Twenty of these a year, two per mower. Each hangs under the deck on an M5 bolt, and the floating bumper slides on it.

Datum: the underside of a 15 mm washer under the deck, on the bolt's axis. The bumper has a nylon-lined slot, 24 mm long and 14.8 wide with 6 mm end corners, 10.7 high. It must travel 12 mm from end to end, with the slot's ends as the stops, and must have 0.5 to 1 mm of play in height. Sideways the slot sits off centre: 0.3 mm free on one side, the rest on the other. Your piece also carries the bumper from below. A lock nut closes the stack.

If the mower keeps pushing against a wall, one piece may take 135 N, about 6 mm below the datum. Grass and dew reach it, and nobody will grease it.

Brass C360 runs on nylon without grease, does not rust and turns quickly, flange and shank from one bar.

The shank is 12 mm across, because the 24 mm slot less 12 of travel leaves just that. It is 11.4 long, so the 10.7 liner keeps 0.7 mm of play when the bolt is tight. The bolt clamps the bush, not the bumper.

The flange, 24 across and 1.5 thick, carries the bumper. On the side with more room it still laps 3.5 mm under the slot's edge, and 5.7 on the other.

The 5.2 mm bore closes round the M5 bolt. At 135 N the shank sees 135 x 6 / 164 = 5 MPa in bending. A 0.3 mm chamfer breaks the shank's upper edge, where the liner goes on.

The part in CadQuery (millimetres):

```python
"""Guide bush. z = 0 is the flange's underside, on the bolt's axis, and z points up to the deck; the brief's datum is the shank's upper end, at z = 12.9."""

import cadquery as cq

CLOSE = {4: 4.2, 5: 5.2}  # bores close round a screw
BUSH_D = 12
BUSH_L = 11.4
BUSH_FLANGE_D = 24
BUSH_FLANGE_T = 1.5
BUSH_EDGE = 0.3
shank_d = BUSH_D
shank = BUSH_L
flange_d = BUSH_FLANGE_D
flange = BUSH_FLANGE_T
bore = CLOSE[5]
edge = BUSH_EDGE

bush = (
    cq.Workplane("XY")
    .circle(flange_d / 2)
    .extrude(flange)
    .faces(">Z")
    .workplane()
    .circle(shank_d / 2)
    .extrude(shank)
)
if edge:
    bush = bush.faces(">Z").edges().chamfer(edge)
bush = bush.faces(">Z").workplane().hole(bore)

result = bush
```
